This piece turns on a robot's waist and carries its shoulder; sizes count from the waist axis and the waist reducer's seat. It takes that reducer (pilot Ø184, 14 M8 on a 208 mm circle), a Ø164 gear reaching 34 mm up, a fixed Ø50 cable tube with a 72 x 8 mm seal, a motor (pilot Ø110, four M8 on 145) 69 mm up and 110 mm off the axis, 120° left of ahead, and a stop finger on a Ø16 pin 12 mm up and 125 mm behind, struck with up to 27 kN. The shoulder axis lies 230 mm ahead and 228 mm up, with its reducer (pilot Ø220, 16 M10 on 240) seated 74 mm to the right and a motor of the same flange 75 mm to the left; it brings 2,700 N m at peak, and stops striking with 30 kN at 141 mm radius, 28° and 80° below ahead. The piece also takes the waist motor's Ø64 pinion, a 62 x 7 mm seal under the shoulder motor's flange, a grease inlet and a vent, M10 x 1, for each reducer, two M12 lifting eyes, an M5 earth screw, Ø5 zeroing pins for both axes, and M6 screws for two cable clips, the user's hose bracket and a dial gauge's post. We need 300 a year, for splashed, dusty rooms.

The piece has to hold two drives square to each other under shock loads, and its weight doesn't burden the shoulder motor. Ductile iron suits that: stiff, tough and cheap to cast. At 300 a year it is sand cast on its side on three cores, with 1.2° of draft, then machined from five sides. The third core shapes the room over the deck, between the riser's rib and the waist motor's lobe, which stands 11 mm above the deck and would trap the mould's sand. That room and the riser's hollow are 92 mm deep, and straight walls would tear the sand as core box and pattern are drawn, so both narrow toward their floors by 1.2°, or 2 mm a side. The boss on the deck would lock the third core in its box, so the side of the box that shapes the deck is a loose piece.

A Ø300 drum carries the shoulder drive. It runs down through a riser, hollowed from the far side, into a round base. The gear turns in a Ø178 chamber, 7 mm clear all round. The deck above it holds the tube's seal, and a boss on the deck narrows the cable passage to Ø44.

One cast arc, 24 mm high and 15.5 mm thick once the reducer's seat is bored, stops the shoulder both ways, because each stop meets one of its ends. It spans 52°, about 127 mm, so 30 kN shears it at only 30,000 / (127 × 15.5) = 15 MPa. A thick pad at the rear holds the finger's pin in a reamed hole 40 mm deep.

The model, in FreeCAD:

```python
"""Turret. The origin lies on the waist axis, J1, at the floor, 352 below the waist reducer's seat; x points ahead, y to the left, which is the far side, and z up. J2 is the shoulder axis, and the dog is the stop finger."""

import math
import FreeCAD as App
import Part
from FreeCAD import Vector

J2_OUT = 230  # J1 to J2
J2_HIGH = 580  # floor to J2
LEAN = 22.5
J2_RANGE = (-90 + LEAN, 155 + LEAN)
DRAFT = 1.2  # of the sand castings
SLOPE = math.tan(math.radians(DRAFT))
TURRET_LOW, TURRET_TOP = 348, 410
TURRET_R, TURRET_REAR_R = 145, 132
NOSE_X = -118
TURRET_SIDE, TURRET_BACK = -82, 30  # faces of the shoulder drum
DRUM_R = 150
RIB_T, RIB_FOOT_X, RISER_X, CHIN_X = 20, -28, 108, 132
RIB_EYE, RIB_EYE_D = (74, 459), 58
J2_PAD, J2_PAD_Y = 184, 75  # square boss of the shoulder motor
DRUM_BOSS_R, DRUM_BOSS_AT, DRUM_BOSS_Y = 137, 45, 42
EYE_AT, EYE_BOSS_R = (J2_OUT - 62, J2_HIGH + 147), 20  # seat of the upper lifting eye
DOG_PAD_X, DOG_PAD_W, DOG_PAD_Z = -146, 100, 388  # pad in which the stop dog of J1 hangs
J1_GAP, J1_BEARING = 110, 120  # the waist motor's distance from J1, and its direction
J1_MOTOR_AT = (J1_GAP * math.cos(math.radians(J1_BEARING)), J1_GAP * math.sin(math.radians(J1_BEARING)))
J1_PAD, J1_PAD_Z = 136, 421
DECK_Z, DECK_R, DECK_WALL, DECK_HOLE = 416, 31, 8, 44  # boss over the cable sleeve, which a grommet shuts
J2_LUG, J2_LUG_H = (129, 148, -80, -28), 24  # hard stop, one arc under the reducer: its radii and the directions of its ends
PITCH = {3: 0.5, 4: 0.7, 5: 0.8, 6: 1, 8: 1.25, 10: 1.5, 12: 1.75, 14: 2}  # ISO metric, coarse
TAP_DRILL = {(3, 0.5): 2.5, (4, 0.7): 3.3, (5, 0.8): 4.2, (6, 1): 5, (8, 1.25): 6.8, (8, 1): 7, (10, 1.5): 8.5, (10, 1): 9, (12, 1.75): 10.2, (14, 2): 12}
POINT = 0.5 / math.tan(math.radians(59))  # length of a drill's point, per diameter
LEAD = 0.6  # lead-in chamfer
SPOT = 1.5  # depth of a spot face in a casting
PILOT_PLAY = 0.05  # on the diameter of a milled seat for a bought unit's h7 pilot


def holes(face, spots, d, deep, core, down, sink=None):
    """A pattern of holes in a face whose normal points out of the metal."""
    # sink is a counterbore or spot face that stands on the face: diameter, height
    corners = [(0, sink[1]), (sink[0] / 2, sink[1]), (sink[0] / 2, 0), (d / 2, 0)] if sink else [(0, 1), (d / 2, 1)]
    corners += [(d / 2, -deep), (core / 2, -deep)]
    if down > deep:
        corners.append((core / 2, -down))
    corners.append((0, -down - POINT * core))
    return [revolved(profile(corners), face * App.Placement(Vector(*spot, 0), App.Rotation())) for spot in spots]


def tapped(face, spots, size, deep, fine=None, drilled=None, sink=None):
    pitch = fine or PITCH[size]
    return holes(face, spots, size, deep, TAP_DRILL[size, pitch], drilled or deep + 3 * pitch, sink)


def reamed(face, spots, d, deep, drilled=None):
    return holes(face, spots, d, deep, round(d - (0.2 if d < 13 else 0.5), 1), drilled or deep + 2)


def seat(face, steps, over=1):
    """A stepped bore that is cut into a cored hole; each step has a lead-in."""
    # steps: diameter, depth from the face; over: metal above the face
    corners, top = [(0, over)], 0
    for k, (d, deep) in enumerate(steps):
        if k == 0 and over > 1:  # a recess in a cast face
            corners += [(d / 2, over)]
        else:
            corners += [(d / 2 + LEAD, over)] * (k == 0) + [(d / 2 + LEAD, -top), (d / 2, -top - LEAD)]
        corners += [(d / 2, -deep)]
        top = deep
    return revolved(profile(corners + [(0, -top)]), face)


def ring(radius, count, first=0, centre=(0, 0)):
    return [polar(radius, first + 360 * k / count, centre) for k in range(count)]


def grid(half_x, half_y, centre=(0, 0)):
    return [(centre[0] + i * half_x, centre[1] + j * half_y) for i, j in ((1, 1), (-1, 1), (-1, -1), (1, -1))]


def flip(spots):
    """The same spots on a face that looks the other way."""
    return [(u, -v) for u, v in spots]


def joined(*runs):
    """A closed wire in XY; a run of two points is a line, one of three an arc."""
    edges = []
    for run in runs:
        points = [Vector(spot[0], spot[1], 0) for spot in run]
        curve = Part.LineSegment(*points) if len(points) == 2 else Part.Arc(*points)
        edges.append(curve.toShape())
    return Part.Wire(edges)


def heading(start, end):
    return Vector(end[0] - start[0], end[1] - start[1], 0).normalize()


def drawn_in(corners, inset):
    """The corners of an anticlockwise polygon after its sides have moved inward."""
    tips = []
    for before, spot, after in zip(corners[-1:] + corners[:-1], corners, corners[1:] + corners[:1]):
        u, v = heading(before, spot), heading(spot, after)
        tip = Vector(*spot, 0) + Vector(0, 0, 1).cross(u + v) * (inset / (1 + u.dot(v)))
        tips.append((tip.x, tip.y))
    return tips


def profile(corners, ease=None, inset=0):
    """A polygon in XY; ease lists the radii of its corners, and inset draws it in."""
    ease = ease or [0] * len(corners)
    corners = drawn_in(corners, inset)
    bends = []
    for before, spot, after, radius in zip(corners[-1:] + corners[:-1], corners, corners[1:] + corners[:1], ease):
        if not radius:
            bends.append([spot])
            continue
        u, v, tip = heading(before, spot), heading(spot, after), Vector(*spot, 0)
        hand = 1 if u.cross(v).z > 0 else -1
        r = radius - hand * inset
        reach = r * math.tan(u.getAngle(v) / 2)
        first, last = tip - u * reach, tip + v * reach
        centre = first + Vector(0, 0, 1).cross(u) * (hand * r)
        bends.append([first, centre + (tip - centre).normalize() * r, last])
    runs = []
    for bend, following in zip(bends, bends[1:] + bends[:1]):
        if len(bend) == 3:
            runs.append(bend)
        runs.append([bend[-1], following[0]])
    return joined(*runs)


def revolved(wire, face):
    """A body of revolution about the face's normal, from a wire of (radius, height)."""
    body = Part.Face(wire).revolve(Vector(0, 0, 0), Vector(0, 1, 0), 360)
    upright = App.Placement(Vector(0, 0, 0), App.Rotation(Vector(1, 0, 0), 90))
    return body.transformed((face * upright).toMatrix())


def drafted(draw, high, draft, face):
    """A body with draft on a face; draw gives its outline for an inset."""
    far = draw(abs(high) * math.tan(math.radians(draft))).translated(Vector(0, 0, high))
    return Part.makeLoft([draw(0), far], True, True).transformed(face.toMatrix())


def across(y, x=0, z=0):
    """A plane square to J2, with the normal toward +y."""
    return App.Placement(Vector(x, y, z), App.Rotation(Vector(1, 0, 0), -90))


def side(y, x=0, z=0):
    """A plane square to J2, with the normal toward -y: its axes are x and z."""
    return App.Placement(Vector(x, y, z), App.Rotation(Vector(1, 0, 0), 90))


def astern(x, z=0):
    """A plane square to the x axis, with the normal toward -x: its axes are -y and z."""
    return App.Placement(Vector(x, 0, z), App.Rotation(Vector(0, -1, 0), Vector(0, 0, 1), Vector(-1, 0, 0), "ZXY"))


def above(z, x=0, y=0):
    return App.Placement(Vector(x, y, z), App.Rotation())


def below(z, x=0, y=0):
    return App.Placement(Vector(x, y, z), App.Rotation(Vector(1, 0, 0), 180))


def polar(radius, angle, centre=(0, 0)):
    return centre[0] + radius * math.cos(math.radians(angle)), centre[1] + radius * math.sin(math.radians(angle))


# diameters of the pilot and of the screw circle
WAIST_MOTOR = (110, 145)  # AC servo motor 130 frame, 220 V, 2 kW
SHOULDER_MOTOR = (110, 145)  # AC servo motor 130 frame, 220 V, 3.8 kW
J1_SEAT = 352
J1_GEAR_Z = 366
J1_PILOTS = (160, 184)  # of the carrier and of the case
SLEEVE_D = 50
J2_SEAT = 74
J2_PILOT = 220
J2_RIM_D = 264

PORT = dict(fine=1, sink=(16, 3))  # DIN 908 M10 x 1
J1_CHAMBER_R, J1_CHAMBER_Z = 89, 392
J1_CASE_RING = ring(104, 16, 123.75)[1:-1]  # none under the pinion, and none in line with the dog's pin
J1_SEAL = (SLEEVE_D, 72, 8)
J2_SEAL = (40, 62, 7)
J2_SEAL_DEEP = 18
J1_MOTOR_FACE = above(J1_PAD_Z, *J1_MOTOR_AT)
J2_CASE_FACE = side(TURRET_SIDE, J2_OUT, J2_HIGH)
J2_MOTOR_FACE = across(J2_PAD_Y, J2_OUT, J2_HIGH)
J2_BACK_FACE = across(TURRET_BACK - SPOT, J2_OUT, J2_HIGH)
TURRET_J1_SEAT = seat(below(TURRET_LOW), [(226, J1_SEAT - TURRET_LOW), (J1_PILOTS[1] + PILOT_PLAY, 13)])
# J1 lip seal and deck grommet
TURRET_SEAL_SEAT = seat(below(J1_CHAMBER_Z),
                        [(J1_SEAL[1] + 8, 1.5), (J1_SEAL[1], 1.5 + J1_SEAL[2]), (SLEEVE_D + 6, DECK_Z - DECK_WALL - J1_CHAMBER_Z), (DECK_HOLE, DECK_Z + 1 - J1_CHAMBER_Z)], 2)
TURRET_J1_TAPS = tapped(below(J1_SEAT), flip(J1_CASE_RING), 8, 18)
TURRET_J1_MOTOR = seat(J1_MOTOR_FACE, [(WAIST_MOTOR[0] + PILOT_PLAY, 7)])
TURRET_J1_MOTOR_TAPS = tapped(J1_MOTOR_FACE, ring(WAIST_MOTOR[1] / 2, 4, 45), 8, 15)
TURRET_J1_PORTS = tapped(above(TURRET_TOP - 2), [(48, 36), (-12, -47)], 10, 10, drilled=18, **PORT)  # J1 grease inlet and vent
TURRET_EYE_TAP = tapped(above(TURRET_TOP), [(-108, -5)], 12, 23)  # rear lifting eye
TURRET_TOP_EYE_TAP = tapped(above(EYE_AT[1]), [(EYE_AT[0], 0)], 12, 23)  # upper lifting eye
TURRET_NOSE_TAPS = tapped(side(-TURRET_R), grid(45, 15.5, (-56, 377)), 6, 12)  # user's hose bracket
TURRET_J2_SEAT = seat(J2_CASE_FACE, [(J2_RIM_D + 1, -TURRET_SIDE - J2_SEAT), (J2_PILOT + PILOT_PLAY, -TURRET_SIDE - J2_SEAT + 14)], J2_LUG_H + 2)
J2_CASE_RING = ring(120, 16)
TURRET_J2_TAPS = tapped(side(-J2_SEAT, J2_OUT, J2_HIGH), J2_CASE_RING, 10, 22)
TURRET_GAUGE_TAP = tapped(J2_CASE_FACE, [polar(142, -11)], 6, 9)  # dial gauge's post
TURRET_J2_MOTOR = seat(J2_MOTOR_FACE, [(SHOULDER_MOTOR[0] + PILOT_PLAY, 7), (J2_SEAL[1], J2_SEAL_DEEP)])  # shoulder motor and lip seal
TURRET_J2_MOTOR_TAPS = tapped(J2_MOTOR_FACE, ring(SHOULDER_MOTOR[1] / 2, 4, 45), 8, 15)
TURRET_J2_PORTS = tapped(J2_MOTOR_FACE, ring(78, 2, 90), 10, 10, drilled=68, fine=1)  # J2 grease inlet and vent
TURRET_CLIP_TAPS = tapped(J2_BACK_FACE, [(-120, -55), (-120, 50)], 6, 14, sink=(50, 3))  # harness clips
RISER_POCKET = [(122, 412), (147, 412), (147, 378), (222, 422), (176, 448), (122, 500)]
J2_ROOM = [(J2_PILOT / 2 - 3, TURRET_SIDE), (J2_PILOT / 2 - 3, -6), (96, 6), (70, 14), (68, 40), (60, 48), (26, 48), (26, J2_PAD_Y)]
DOG_X = -125
DOG_Z = 364
DOG_HEAD = 17
DOG_PIN_D, DOG_PIN_PRESS = 16, 0.03
DOG_PIN = reamed(astern(DOG_PAD_X, DOG_Z), [(0, 0)], DOG_PIN_D - DOG_PIN_PRESS, 40, drilled=40)  # pin of the dog
DOG_SLOT = (65, 17, DOG_Z + DOG_HEAD + 1 - TURRET_LOW)  # long, wide, deep
OVERRUN, LUG_DRAFT, LUG_EDGE = 1.5, 2, 1.5


def striker_end(lug_end, turn, hand):
    """Direction, on the arm, in which a stop meets its lug, when the arm has turned so far from upright; hand 1 looks anticlockwise."""
    return (lug_end + turn - hand * OVERRUN) % 360


J2_ENDS = [striker_end(J2_LUG[3], J2_RANGE[1] - LEAN, -1), striker_end(J2_LUG[2], J2_RANGE[0] - LEAN, 1)]
J1_ZERO = (122, 0)
J2_ZERO = polar(142, sum(J2_ENDS) / 2)


def zero_hole(face, spot, d=5, deep=8):
    return reamed(face, [spot], d, deep)


TURRET_ZEROS = zero_hole(below(TURRET_LOW), J1_ZERO) + zero_hole(J2_CASE_FACE, J2_ZERO)
TURRET_EARTH_TAP = tapped(J2_BACK_FACE, [(-128, 25)], 5, 8, sink=(12, 3))  # earth screw


def tangent(point, centre, radius, hand):
    """Where a line from the point touches the circle."""
    far = math.dist(point, centre)
    return polar(radius, math.degrees(math.atan2(point[1] - centre[1], point[0] - centre[0]) + hand * math.acos(radius / far)), centre)


def lug_outline(inner, outer, first, last, inset=0):
    """An arc round a reducer, with two radii and the directions of its ends; its corners are rounded."""

    def bend(radius, end, hand, out):
        """A corner, from the end's line to the arc; hand is -1 at the first end, out is -1 on the inner arc."""
        reach = radius - out * LUG_EDGE
        angle = end - hand * math.degrees(math.asin(LUG_EDGE / reach))
        centre = polar(reach, angle)
        to_line = end + hand * 90
        to_arc = angle if out > 0 else angle + hand * 180
        return [polar(LUG_EDGE - inset, a, centre) for a in (to_line, (to_line + to_arc) / 2, to_arc)]

    middle = (first + last) / 2
    a, b = bend(outer, first, -1, 1), bend(outer, last, 1, 1)[::-1]
    c, d = bend(inner, last, 1, -1), bend(inner, first, -1, -1)[::-1]
    return joined(a, (a[2], polar(outer - inset, middle), b[0]), b, (b[2], c[0]),
                  c, (c[2], polar(inner + inset, middle), d[0]), d, (d[2], a[0]))


def shoulder_outline(rear, inset=0):
    """The drum and its riser, from the side; rear is the foot of the rear edge."""
    hub = (J2_OUT, J2_HIGH)
    chin = (CHIN_X, TURRET_LOW + 3)
    top, low = tangent(rear, hub, DRUM_R, -1), tangent(chin, hub, DRUM_R, 1)
    rear, foot, chin = drawn_in([top, rear, (rear[0], chin[1]), chin, low], inset)[1:4]
    radius = DRUM_R - inset
    top, low = tangent(rear, hub, radius, -1), tangent(chin, hub, radius, 1)
    return joined((top, rear), (rear, foot), (foot, chin), (chin, low), (low, polar(radius, 45, hub), top))


def under(top, angle):
    """The room below a parting that climbs toward +y at this angle."""
    room = Part.makeBox(800, 800, 400, Vector(-400, -400, -400))
    return room.transformed(App.Placement(Vector(0, 0, top), App.Rotation(Vector(1, 0, 0), angle)).toMatrix())


def bulge(start, end, radius):
    """The middle of a shallow arc that swells to the right of its chord."""
    chord = math.dist(start, end)
    rise = radius - math.sqrt(radius**2 - chord**2 / 4)
    return ((start[0] + end[0]) / 2 + rise * (end[1] - start[1]) / chord,
            (start[1] + end[1]) / 2 - rise * (end[0] - start[0]) / chord)


def turret_plinth(low, top):
    """The round base with its nose and the lobe of the waist motor; its top falls away from the parting."""
    mx, my = J1_MOTOR_AT
    base, up = Vector(0, 0, low), Vector(0, 0, top - low + 10)

    # near half
    nose, corner, front = (NOSE_X - 2, -58), (NOSE_X, -TURRET_R), (0, -TURRET_R)
    right, left = (TURRET_R, 0), (-TURRET_REAR_R, 0)
    plan = joined((nose, corner), (corner, front), (front, polar(TURRET_R, -45), right),
                  (right, left), (left, bulge(left, nose, TURRET_REAR_R), nose))
    near = Part.Face(plan.translated(base)).extrude(up)
    near = near.makeFillet(6, [e for e in near.Edges if e.BoundBox.ZLength > top - low and e.BoundBox.XMax < -1 and e.BoundBox.YMax < -1])
    near = near.common(under(top, DRAFT))
    near = near.makeFillet(4, [e for e in near.Edges if e.BoundBox.ZMin > top - 5 and e.CenterOfMass.y < -1])

    # far half
    plan = joined((left, right), (right, (6, TURRET_REAR_R), left))
    far = Part.Face(plan.translated(base)).extrude(up).common(under(top, -DRAFT))

    rear, front, half = my - J1_PAD / 2, my + J1_PAD / 2, J1_PAD / 2
    plan = profile([(mx - half, rear), (mx + half, rear), (mx + half - 3, front), (mx - half + 3, front)], [0, 0, 12, 12])
    lobe = Part.Face(plan.translated(base)).extrude(Vector(0, 0, J1_PAD_Z - low))
    return near.fuse(far).fuse(lobe).removeSplitter()


def dog_pad():
    deep = DOG_PAD_Z - TURRET_LOW + 5

    def section(inset):
        return profile([(0, -deep), (46, -deep), (46, 0), (0, 0)], [0, 0, 0, 8], inset)

    face = side(0, DOG_PAD_X, DOG_PAD_Z)
    pad = drafted(section, DOG_PAD_W / 2, DRAFT, face).fuse(drafted(section, -DOG_PAD_W / 2, DRAFT, face))
    return pad.common(Part.makeBox(100, 2 * DOG_PAD_W, 100, Vector(DOG_PAD_X - 10, -DOG_PAD_W, TURRET_LOW)))


def eye_boss():
    """The seat of the upper lifting eye; its seam lies clear of the drum's parting."""
    foot = Vector(EYE_AT[0], 0, EYE_AT[1] - 30)
    rim = Part.Circle(foot, Vector(0, 0, 1), EYE_BOSS_R).toBSpline().toShape()
    boss = Part.Face(Part.Wire([rim])).extrude(Vector(0, 0, 30))
    return boss.rotated(foot, Vector(0, 0, 1), 90)


def turret_body():
    def outline(inset):
        return shoulder_outline((RIB_FOOT_X, TURRET_TOP - 2), inset)

    body = drafted(outline, -TURRET_SIDE, DRAFT, side(0)).fuse(drafted(outline, -TURRET_BACK, DRAFT, side(0)))
    body = body.cut(turret_bay())
    body = body.fuse(turret_plinth(TURRET_LOW, TURRET_TOP))
    motor_pad = drafted(lambda inset: profile(grid(J2_PAD / 2, J2_PAD / 2), [16] * 4, inset),
                        J2_PAD_Y - TURRET_BACK + 1, 2, across(TURRET_BACK - 1, J2_OUT, J2_HIGH))
    drum_boss = Part.makeCone(17, 17 + DRUM_BOSS_Y * SLOPE, DRUM_BOSS_Y)
    drum_boss = drum_boss.transformed(side(DRUM_BOSS_Y, *polar(DRUM_BOSS_R, DRUM_BOSS_AT, (J2_OUT, J2_HIGH))).toMatrix())
    deck = Part.makeCylinder(DECK_R, DECK_WALL, Vector(0, 0, DECK_Z - DECK_WALL))
    lug = drafted(lambda inset: lug_outline(*J2_LUG, inset), J2_LUG_H, LUG_DRAFT, J2_CASE_FACE)
    for piece in (motor_pad, drum_boss, eye_boss(), deck, dog_pad(), lug):
        body = body.fuse(piece)
    return body.removeSplitter()


def turret_bay():
    """The room behind the rib, where the cables leave J1. It narrows toward the rib, so that its core leaves the box."""
    corners = [(-60, TURRET_TOP - 20), (RISER_X, TURRET_TOP - 20), (RISER_X, J2_HIGH + 80), (-60, J2_HIGH + 80)]
    bay = drafted(lambda inset: profile(corners, None, inset), TURRET_BACK + 1 - TURRET_SIDE - RIB_T, DRAFT, side(TURRET_BACK + 1))
    deep = TURRET_BACK + 3 - TURRET_SIDE - RIB_T
    drum = Part.makeCone(DRUM_R - 4, DRUM_R - 4 + deep * SLOPE, deep)  # the drum, which widens toward the rib
    drum = drum.transformed(side(TURRET_BACK + 2, J2_OUT, J2_HIGH).toMatrix())
    eye = Part.makeCylinder(RIB_EYE_D / 2, RIB_T + 10, Vector(RIB_EYE[0], TURRET_SIDE - 5, RIB_EYE[1]), Vector(0, 1, 0))
    return bay.cut(drum).fuse(eye)


def bored(wall, face, ease=0):
    """The room inside a wall of (radius, height) corners; ease rounds those between its ends."""
    corners = [(0, wall[0][1]), *wall, (0, wall[-1][1])]
    return revolved(profile(corners, [0, 0] + [ease] * (len(wall) - 2) + [0, 0]), face)


def turret_room():
    sleeve_r = (DECK_HOLE - 6) / 2  # as cast
    return [
        bored([(J1_CHAMBER_R, TURRET_LOW - 1), (J1_CHAMBER_R, J1_CHAMBER_Z), (sleeve_r, J1_CHAMBER_Z), (sleeve_r, DECK_Z + 1)], above(0), 4),
        bored([(37, J1_GEAR_Z - 2.5), (37, J1_PAD_Z)], above(0, *J1_MOTOR_AT)),
        bored(J2_ROOM, across(0, J2_OUT, J2_HIGH), 5),
        # hollows the riser, from the far side, and narrows toward its floor
        drafted(lambda inset: profile(RISER_POCKET, [5] * len(RISER_POCKET), inset),
                TURRET_BACK + 1 - TURRET_SIDE - RIB_T, DRAFT, side(TURRET_BACK + 1)),
    ]


def dog_slot():
    long, wide, deep = DOG_SLOT
    half, end = wide / 2, (long - wide) / 2
    plan = joined(((half, -end), (half, end)), ((half, end), (0, end + half), (-half, end)),
                  ((-half, end), (-half, -end)), ((-half, -end), (0, -end - half), (half, -end)))
    return Part.Face(plan.translated(Vector(DOG_X, 0, TURRET_LOW))).extrude(Vector(0, 0, deep))


turret = turret_body()
for room in turret_room():
    turret = turret.cut(room)
for bore in (TURRET_J1_SEAT, TURRET_SEAL_SEAT, TURRET_J1_MOTOR, TURRET_J2_SEAT, TURRET_J2_MOTOR):
    turret = turret.cut(bore)
turret = turret.cut(dog_slot())
for pattern in (TURRET_J1_TAPS, TURRET_J1_MOTOR_TAPS, TURRET_J1_PORTS, TURRET_EYE_TAP, TURRET_TOP_EYE_TAP, TURRET_NOSE_TAPS, DOG_PIN,
                TURRET_J2_TAPS, TURRET_J2_MOTOR_TAPS, TURRET_J2_PORTS, TURRET_GAUGE_TAP, TURRET_CLIP_TAPS, TURRET_EARTH_TAP, TURRET_ZEROS):
    turret = turret.cut(pattern)

result = turret.removeSplitter()
Part.show(result)
```
